A walking robot's knee drive sits above the knee and turns the shin through a crank and this link, which together form a parallelogram. Four links a year.

The link joins two parallel 12 mm pins, 158.46 mm apart, each in a slot 12 mm wide. Drawn-cup needle bearings, 12 × 16 × 10 mm, run on the pins. Beside the line through the pins, always on the same side, lie the axes of knee and drive. At full bend the knee's axis comes within 28.5 mm of that line, and the knee's hub has a radius of 21 mm. With the leg straight the drive's axis comes within 31.5 mm, and its hub has a radius of 19 mm. The knee's end stops give way by up to 6.5° beyond either end, which brings these two distances down to 22.3 mm and 25.5 mm.

The drive's peak puts 11.2 kN on the link, in push or pull. Hitting the knee's end stop at top speed briefly makes 20 kN, in push, at the bent end, and 17 kN, in pull, at the straight end.

A straight bar 14 mm wide would pass the knee's hub with 28.5 − 7 − 21 = 0.5 mm to spare at full bend, and would run into it once the stop is squeezed. The shank is therefore 13 mm wide and set 6 mm to the far side, which opens the gap to 7 mm at full bend and leaves 22.3 + 6 − 6.5 − 21 = 0.8 mm with the stop squeezed. At 14 mm wide and set 5.5 mm over, it would still run into the hub there: 22.3 + 5.5 − 7 − 21 = −0.2 mm.

The offset costs bending. On a section of 13 × 11.6 mm, 11.2 kN gives 74 MPa directly and 11.2 kN × 6 mm adds 206 MPa. In pull the sum is at most 280 MPa, and at 17 kN at most 113 + 312 = 425 MPa. In push the shank bows further out, which multiplies the bending by 1/cos(π/2 × √(F / 175 kN)), where 175 kN is its buckling load in steel. This makes 74 + 206 × 1.08 = 296 MPa at 11.2 kN, and 133 + 367 × 1.16 = 559 MPa at 20 kN.

The link is therefore made of 42CrMo4 steel, quenched and tempered to a yield of at least 750 MPa. 7075 aluminium yields at about 500 MPa, and a shank of it buckles at 74 kN even when 14 mm wide. Set only 5.5 mm over, that shank would see 123 + 290 × 1.46 = 547 MPa at 20 kN, and a hit on the bent stop would bend it. In steel the link weighs about 225 g, against 80 g in aluminium. It is blackened and oiled against rust, which leaves the size of its bores alone.

The thickness of 11.6 mm leaves 0.2 mm on each side in the slots. The eyes have a 13 mm radius round bores of 15.98 mm, into which the needle cups are pressed. Fillets of 12 mm lead from eye to shank. The link is milled from bar that is already quenched and tempered, so that no heat warps it afterwards, and both bores are reamed in one set-up to keep them parallel and at the right distance.

CAD program (build123d, mm):

```python
"""Knee link, of 42CrMo4 steel, quenched and tempered."""

import math
from build123d import *

def both(half):
    return -half, half


LEAD_IN = 0.4  # chamfer on seats, spigots and shaft ends
UNDER = 0.02  # holes that hold a dowel or a bearing are reamed or bored so much under size
THIGH = 425
KNEE_SET = 12  # how far the knee's axis lies behind the drive's
KNEE_DRIVE_Z = -267
KNEE_LINK = math.hypot(THIGH + KNEE_DRIVE_Z, KNEE_SET)
LINK_T, LINK_W, LINK_EYE_R, LINK_SET = 11.6, 13, 13, 6  # thickness, shank width, eye radius, and how far the shank is set toward -y, away from the axes of knee and drive
LINK_NEEDLES = (12, 16, 10)


def top(z):
    """The face at height z that looks up. Points on it are (x, y)."""
    return lambda x, y: Plane((x, y, z), (1, 0, 0), (0, 0, 1)).location


def drill(face, points, diameter, depth):
    with Locations(*[face(*p) for p in points]):
        Cylinder(diameter / 2, depth, align=(Align.CENTER, Align.CENTER, Align.MAX), mode=Mode.SUBTRACT)


def mouth(face, points, diameter, width=LEAD_IN):
    """A 45 degree chamfer on holes."""
    with Locations(*[face(*p) for p in points]):
        Cone(diameter / 2 - 0.1, diameter / 2 + width, width + 0.1, align=(Align.CENTER, Align.CENTER, Align.MAX), mode=Mode.SUBTRACT)


def seat(face, points, diameter, depth):
    """Reamed or bored holes with their lead-in."""
    drill(face, points, diameter, depth)
    mouth(face, points, diameter)


def slab(outline, plane, start, end, mode=Mode.ADD):
    """A flat outline, extruded between two heights over a plane."""
    extrude(plane.offset(start) * outline, end - start, dir=plane.z_dir, mode=mode)


def patch(us, vs, corner=0):
    size = abs(us[1] - us[0]), abs(vs[1] - vs[0])
    with BuildSketch() as outline, Locations((sum(us) / 2, sum(vs) / 2)):
        RectangleRounded(*size, corner) if corner else Rectangle(*size)
    return outline.sketch


def corners(sketch, hollow=True):
    """The sharp corners of a sketch that point into it, or those that point out of it."""
    face, found = sketch.face(), []
    for vertex in face.vertices():
        ends = [(edge, t) for edge in face.edges() for t in (0, 1) if (edge @ t - Vector(vertex)).length < 1e-4]
        between = sum(((edge % t) * (1 - 2 * t) for edge, t in ends), Vector())
        if between.length > 0.1 and face.is_inside(Vector(vertex) + between.normalized() * 0.05) != hollow:
            found.append(vertex)
    return found


eyes = [(0, 0), (KNEE_LINK, 0)]
with BuildSketch() as outline:
    add(patch((0, KNEE_LINK), [y - LINK_SET for y in both(LINK_W / 2)]))
    with Locations(*eyes):
        Circle(LINK_EYE_R)
    fillet(corners(outline), 12)
with BuildPart() as link:
    slab(outline.sketch, Plane.XY, *both(LINK_T / 2))
    seat(top(LINK_T / 2), eyes, LINK_NEEDLES[1] - UNDER, LINK_T)

result = link.part
```
